When a tether reel's battery is flat, a loose crank with a 19.5 mm square end winds it by hand. The part wanted here joins that crank to the reel's 10 mm crank shaft, which has two flats 7 mm apart and an M4 thread in its end. The 20 mm hub of a belt pulley on the same shaft ends 6.8 mm behind the shaft's end. From the shaft's end outward, the reel's end panel starts at 0.1 mm and its face lies at 6.3 mm; the shaft ends just behind a 68.5 mm hole in it, which the part should fill without touching. The torque is up to 0.85 N m, half the drum's peak of 1.7. It is exposed to rain, and 2,000 are made a year.

The flats see the most stress. I give them 6 mm of engagement in a matching bore, 7.1 mm across its flats. With 0.85 N m the pressure peaks at about 17 MPa at their edges, which glass-filled PA6 bears easily. An M4 screw through a 2.5 mm floor clamps the hub on the shaft's end.

Straight in front of it is the square socket, 20.6 mm wide and 10 mm deep, so the crank's load passes into the shaft without a detour. Its corners are rounded by 1 mm, and a sharp-cornered 19.5 mm square measures 27.6 mm across corners. A 20 mm socket would leave only 27.5 mm there at the mouth and 27.1 mm at the floor, and such a crank wouldn't go in; 20.6 mm leaves 28.3 mm and 28.0 mm. The price is up to 1.1 mm of play across the crank's flats, which does no harm in winding by hand. The rest only fills the panel's hole: a round cap of 67 mm, leaving 0.75 mm all round, that stands 6.2 mm proud of the panel with a 2 mm rounded edge.

Solid, the cap would be thick and sink as it cools. It is hollow from behind, and face, skirt and socket all have walls of about 2.5 mm. Everything but the short screw hole tapers along the axis, so a simple two-part mould makes it and the cavity forms the socket.

The model, in build123d:

```python
"""Crank hub. Its square takes the loose crank that winds the reel when the battery is flat.

Z runs outward along the crank shaft, whose end lies at Z = 142.5.
"""

import math
from build123d import *

DRAFT = 1
WALL, ROOT_R = 2.5, 1  # the hub's walls, and the round in their inside corners
PANEL_BACK = 142.6
HUB_R, HUB_FACE, HUB_SQUARE, CRANK_END = 33.5, 155, 20.6, 142.5  # the square's rounded corners clear a sharp-cornered 19.5 mm crank


def peg(d, start, end, draft=0):
    """A round pin or hole of diameter d at start, which narrows toward end by the draft."""
    way = Vector(end) - Vector(start)
    if not draft:
        return Solid.make_cylinder(d / 2, way.length, Plane(start, z_dir=way))
    return Solid.make_cone(d / 2, d / 2 - way.length * math.tan(math.radians(draft)), way.length, Plane(start, z_dir=way))


def outline(points, plane=Plane.XY):
    """A closed wire through (x, y) or (x, y, corner radius)."""
    face = Face(Wire.make_polygon([p[:2] for p in points]))
    for p in points:
        if len(p) > 2:
            face = face.fillet_2d(p[2], [face.vertices().sort_by_distance((*p[:2], 0))[0]])
    return plane * face.outer_wire()


def tapered(x0, x1, y0, y1, z0, z1, r=0, draft=DRAFT):
    """A rib, pad or pocket that has these sizes at z0 and narrows toward z1."""
    wires = []
    for z, less in ((z0, 0), (z1, abs(z1 - z0) * math.tan(math.radians(draft)))):
        corner = (r - less,) if r else ()
        wires.append(outline([(x0 + less, y0 + less, *corner), (x1 - less, y0 + less, *corner), (x1 - less, y1 - less, *corner), (x0 + less, y1 - less, *corner)], Plane.XY.offset(z)))
    return Solid.make_loft(wires, True)


def round_topped(solid, r=ROOT_R):
    return solid.fillet(r, solid.faces().sort_by(Axis.Z)[-1].edges())


AXLE_R = 5
FLAT_X = 3.5

back, floor = PANEL_BACK + 1, CRANK_END + WALL
half = HUB_SQUARE / 2
with BuildPart() as hub:
    add(peg(2 * HUB_R, (0, 0, back), (0, 0, HUB_FACE), DRAFT))
    fillet(hub.edges().sort_by(Axis.Z)[-1], 2)
    add(round_topped(peg(2 * (HUB_R - WALL), (0, 0, back), (0, 0, HUB_FACE - WALL), DRAFT)), mode=Mode.SUBTRACT)
    add(tapered(-half - WALL, half + WALL, -half - WALL, half + WALL, HUB_FACE - 1, CRANK_END, 3))
    fillet([e for e in hub.edges().filter_by_position(Axis.Z, HUB_FACE - WALL - 0.01, HUB_FACE - WALL + 0.01) if e.length < HUB_R], ROOT_R)
    add(peg(15.4, (0, 0, CRANK_END), (0, 0, CRANK_END - 6), DRAFT))
    add(tapered(-half, half, -half, half, HUB_FACE, floor, 1), mode=Mode.SUBTRACT)
    add(peg(2 * AXLE_R + 0.08, (0, 0, CRANK_END), (0, 0, CRANK_END - 6), -0.6) & tapered(-FLAT_X - 0.05, FLAT_X + 0.05, -9, 9, CRANK_END, CRANK_END - 6, draft=-0.6), mode=Mode.SUBTRACT)
    add(peg(4.4, (0, 0, CRANK_END), (0, 0, floor)), mode=Mode.SUBTRACT)

result = hub.part
```
